Two arms carry each fork of a bag gripper from a hardened shaft, one on each 19 mm square end, 20 mm long with 4.6 mm corner radii. Design one arm that fits all four places in the gripper. From the shaft's axis, two tube clamps seat on a vertical face 15 mm outboard, with M6 screws 92.5 and 133.7 mm down and 4 mm dowels 64 and 162.2 mm down. A side plate seats 15 mm inboard, with M6 screws at the same two heights. One arm may have to pass 100 N m to the shaft, reversing up to 30 times a minute, without any play. Yearly need: 400.

Play at the square would hammer itself larger, so the arm is pressed on: its square is 18.96 mm, 0.04 mm under the shaft. Corner radii of 4 mm stay clear of the shaft's, so only the flats grip. An M6 set screw from each side keeps it there.

The shank is 30 × 20 mm, as the two seats ask, and 166.5 mm long. The M6 holes run right through, so the same thread takes a clamp screw from one side and a plate screw from the other. Through such a hole the shank sees a nominal 100,000 / (14 × 30² / 6) = 48 MPa, and about 2.2 times that, 105 MPa, at the hole's rim. Bare 7075-T6 bears about 160 MPa over 500 million reversals, so the margin is 1.5 at best. Anodising can take a third of that strength, which would leave 107 MPa and next to no margin, so flanged plugs keep it out of the M6 and dowel holes and off the 2 mm round them. The head is 35 mm across, which leaves 8 mm beside the square, and blends into the shank with 20 mm radii.

I mill it from 7075-T6 for a firm press fit and fatigue strength, and anodise it red. Both faces are alike, so there is no left or right arm.

The part in CadQuery (millimetres):

```python
"""Jaw arm. About the pivot; both sides are alike, so one piece serves all four places."""

import math
import cadquery as cq

DRILL_POINT = 140
REAM_STOCK, REAM_ROOM = 0.2, 0.6
LEAD_IN = 0.4
GRIP = 0.02
SHAFT_SQUARE = 19
SQUARE_R = 4
ARM_T = 20
ARM_W = 30
ARM_HEAD = 35
ARM_L = 166.5
ARM_BLEND = 20
SQUARE_GRIP = 0.04  # the arms are pressed on the shaft's squares, up to the shoulders; the set screws keep them there
TUBE_Z = -75
TUBE_PITCH = 76.2
EAR = 17.5
TUBE_CLAMP_DOWEL = 4
TUBE_CLAMP_DOWEL_Z = 11
ARM_DOWEL_DEPTH = 7
TUBE_LEVELS = (TUBE_Z, TUBE_Z - TUBE_PITCH)
ARM_HOLE_Z = (TUBE_LEVELS[0] - EAR, TUBE_LEVELS[1] + EAR)
ARM_DOWEL_Z = (TUBE_LEVELS[0] + TUBE_CLAMP_DOWEL_Z, TUBE_LEVELS[1] - TUBE_CLAMP_DOWEL_Z)


def point_depth(d):
    return d / 2 / math.tan(math.radians(DRILL_POINT / 2))


def reamed(d, depth):
    """A reamed blind hole along -X, with its mouth at the origin."""
    core, floor = d - REAM_STOCK, depth + REAM_ROOM
    return (
        cq.Workplane("XY")
        .polyline([
            (0, 0),
            (0, d / 2 + LEAD_IN),
            (-LEAD_IN, d / 2),
            (-depth, d / 2),
            (-depth, core / 2),
            (-floor, core / 2),
            (-floor - point_depth(core), 0),
        ])
        .close()
        .revolve(360, (0, 0, 0), (1, 0, 0))
    )


# The blends touch the arm's sides at blend_z and the round head at (head_x, head_z)
head_r, half_w = ARM_HEAD / 2, ARM_W / 2
blend_x = half_w + ARM_BLEND
blend_z = -math.sqrt((head_r + ARM_BLEND) ** 2 - blend_x**2)
head_x = blend_x * head_r / (head_r + ARM_BLEND)
head_z = blend_z * head_r / (head_r + ARM_BLEND)

square = SHAFT_SQUARE - SQUARE_GRIP
socket = cq.Workplane("XY").box(square, ARM_T, square).edges("|Y").fillet(SQUARE_R)

arm = (
    cq.Workplane("XZ")
    .moveTo(-half_w, -ARM_L)
    .lineTo(half_w, -ARM_L)
    .lineTo(half_w, blend_z)
    .tangentArcPoint((head_x, head_z), relative=False)
    .threePointArc((0, head_r), (-head_x, head_z))
    .tangentArcPoint((-half_w, blend_z), relative=False)
    .close()
    .extrude(ARM_T / 2, both=True)
    .cut(socket)
    .faces("<Y or >Y")
    .edges()
    .chamfer(LEAD_IN)
)

cross_holes = (
    cq.Workplane("YZ")
    .pushPoints([(0, z) for z in (0, *ARM_HOLE_Z)])
    .circle(6 / 2)
    .extrude(ARM_HEAD / 2, both=True)
)
arm = arm.cut(cross_holes)

dowel_hole = reamed(TUBE_CLAMP_DOWEL - GRIP, ARM_DOWEL_DEPTH)
for z in ARM_DOWEL_Z:
    arm = arm.cut(dowel_hole.translate((ARM_W / 2, 0, z)))

result = arm
```
